- One of a pair of springs that bring a prosthetic ankle back to centre after it leans or twists. Together they should give roughly 10 to 15 Nm at 7°.
- Datum: the pivot centre, measured along the pin.
- Inside: a bronze bushing, 12.5 mm across, from 4.5 to 13 mm. It must not slip in the spring.
- Outside: a 19.5 mm bore in an aluminium lug, from 4 to 11 mm. The spring has to grip it, so that the bushing turns with the lug.
- A spherical bearing at the centre carries all the weight; its outer ring ends at 3 mm and must stay free.
- The lug leans up to 7° about the pivot centre against the bushing. There it lands on a plastic washer on the bushing's outer end, whose inner face stands at 11.8 mm beside the bushing and at 12.6 mm at its rim, 24.5 mm across.
- Open to sweat and dust, and worked at every step. 6,000 a year.

With the bearing taking the weight, this part only has to be a soft, lasting spring. I use TPU of about 85 Shore A, moulded straight onto the primed bushing, so the bond takes the twist and nothing has to be pushed on.

The ring is 20 mm across in a 19.5 mm bore. That 0.25 mm a side of squeeze gives the grip that turns the bushing with the lug while the ankle is straight. It runs from 4.9 to 10.5 mm, which keeps it 1.9 mm off the bearing's ring and 0.5 mm inside the lug's face, with room to bulge at both ends while the ankle is straight.

At 7° the bore moves sideways by 0.6 mm at the inner end and 1.3 mm at the outer, in 3.5 mm of squeezed rubber. A thinner wall would strain more. The movement is also more than the squeeze, so on the slack side the ring parts from the bore by up to 1 mm. The pressed side still turns the bushing: with friction of 0.3 at 9.75 mm radius it holds about three times what the pin drags with 0.2 at 5 mm. But sweat and grit can get into the gap as the ankle works, and if wet rubber's friction falls to 0.1 the bushing can slip, so the ring's grip and wear have to be tested wet and dirty before it goes into production. On the pressed side the wall shrinks to about 2.6 mm over the 7 mm between the bore's floor and the washer, which is 18 mm² for a ring section of 21 mm². There the rubber can fill the bore and stiffen sharply just short of 7°, so the torque has to be measured right up to the stop. The other 3 mm² can be pushed inward, where only about 2 mm² is left before the bearing's ring. So near 7° the rubber can press on the bearing, and as drawn it misses the need to leave that ring free. It must be cut back by 1.1 mm at its inner end, to run from 6 to 10.5 mm: its section is then 17 mm², which the bore can hold, for about a tenth less torque. Both outer edges have a 0.4 mm chamfer to lead into the bore. The torque is an estimate until tested.

CAD program (build123d, mm):

```python
"""Elastic bush. z runs outward along the pin from the bushing's middle, which lies 8.75 mm from the pivot centre."""

from build123d import *

BUSH_SEAT_D = 19.5
BUSHING_D, BUSHING_L = 12.5, 8.5
RUBBER_L, RUBBER_SET_BACK, RUBBER_SQUEEZE = 5.6, 0.4, 0.5
LEAD_IN = 0.4

with BuildPart() as bush:
    with BuildSketch(Plane.XY.offset(RUBBER_SET_BACK - BUSHING_L / 2)):
        Circle((BUSH_SEAT_D + RUBBER_SQUEEZE) / 2)
    extrude(amount=RUBBER_L)
    chamfer(bush.edges().filter_by(GeomType.CIRCLE), LEAD_IN)
    Cylinder(BUSHING_D / 2, BUSHING_L, mode=Mode.SUBTRACT)

result = bush.part
```
